We need a rail that ties the front and rear guards of a small underwater vehicle together along its sloping shoulder.

The guards are parallel plates whose facing sides are 295 mm apart. They and the plates that hold them apart are PA6. Each has two 5.5 mm holes for M5 screws, 10 mm either side of the rail's centreline and in the middle of its thickness. The guard's band is 24 mm deep there, so stay inside that; across the slope you have 80 mm.

People will catch and lift the vehicle by this rail: take 270 N at mid-length, square to its face. Users also want to tie on lines and small sensors, with cords and bolts from 5 to 16 mm. It lives in fresh and salt water and is held by wet hands. Eight a year.

A beam with two ends and a load in the middle wants its width in the middle. The rail is 34 mm wide at the ends, enough for two screws 20 mm apart, and swells to 60 mm at mid-length.

PA6 plate, 15 mm thick, doesn't corrode, weighs little in water and takes threads. A router cuts the outline without tooling. Soaked PA6 grows by about 2.5 %, which is 7 mm over the rail's length, but the plates that hold the guards apart grow with it.

Ten holes serve the lashings, from 17.5 mm near the middle to 5 mm near the ends, so the largest ones fall where the rail is widest. At the 17.5 mm hole the moment is 135 N × 128.5 mm = 17.3 N m, and the remaining 42.5 x 15 section bears about 11 MPa, well under what soaked PA6 stands.

A 16 mm cord or bolt would have next to no play in a 16 mm hole, so the largest two have the usual clearance for M16, 17.5 mm. Bolts of 5 mm go through the 7 mm holes.

Each end has two M5 threads, 17 mm deep, cut into the edge. The long edges are rounded to 4 mm for the hands. The end faces stay square, because they bear on the guards.

The model, in CadQuery:

```python
"""Side rail."""

from math import radians, tan
import cadquery as cq

SIDES = (-1, 1)
PITCH = {2: 0.4, 2.5: 0.45, 3: 0.5, 4: 0.7, 5: 0.8, 10: 1.5}  # ISO metric coarse
DRILL_POINT = 118
PLATE, EDGE_R = 15, 4
FRAME_SCREW = 5
EDGE_THREAD, EDGE_DRILLED = 17, 20  # tapped holes in the plates' edges
GUARD_Y = 155
RAIL_HALF, RAIL_SCREW = GUARD_Y - PLATE / 2, 10
RAIL_QUARTER = [(RAIL_HALF, 17, 0), (122, 17, 60), (36, 30, 160)]  # corners: x, y, radius
RAIL_HOLES = [(19, 17.5), (52, 13), (81, 10), (105, 7), (125, 5)]  # place, diameter; the largest clears M16


def across_y(half):
    return half + [(x, -y) for x, y in reversed(half)]


def drilled(origin, d, depth, thread, thread_depth):
    """The room of a blind hole from the origin along -x, with the drill's point and its thread."""
    point = d / 2 / tan(radians(DRILL_POINT / 2))
    return (
        cq.Workplane("XY", origin=origin)
        .polyline([
            (0, 0),
            (-depth - point, 0),
            (-depth, d / 2),
            (-thread_depth, d / 2),
            (-thread_depth, thread / 2),
            (0, thread / 2),
        ])
        .close()
        .revolve(360, (0, 0, 0), (1, 0, 0))
    )


def tapped(origin, size, depth, drilled_to):
    return drilled(origin, size - PITCH[size], drilled_to, size, depth)


RAIL_OUTLINE = across_y(
    [(x, y) for x, y, r in RAIL_QUARTER] + [(-x, y) for x, y, r in reversed(RAIL_QUARTER)]
)

rail = (
    cq.Workplane("XY", origin=(0, 0, -PLATE / 2))
    .polyline(RAIL_OUTLINE)
    .close()
    .extrude(PLATE)
)

for x, y, radius in RAIL_QUARTER:
    if radius:
        rail = (
            rail.edges("|Z")
            .filter(lambda e: abs(abs(e.Center().x) - x) < 0.01)
            .fillet(radius)
        )

# The top and bottom edges are rounded, less those of the ends, which bear on other plates
rail = rail.faces("<Z or >Z").edges("not(<X or >X)").fillet(EDGE_R)

for x, d in RAIL_HOLES:
    rail = (
        rail.faces(">Z")
        .workplane(origin=(0, 0, 0))
        .pushPoints([(s * x, 0) for s in SIDES])
        .hole(d)
    )

end_holes = (
    tapped((RAIL_HALF, RAIL_SCREW, 0), FRAME_SCREW, EDGE_THREAD, EDGE_DRILLED)
    .mirror("XZ", union=True)
    .mirror("YZ", union=True)
)

result = rail.cut(end_holes)
```
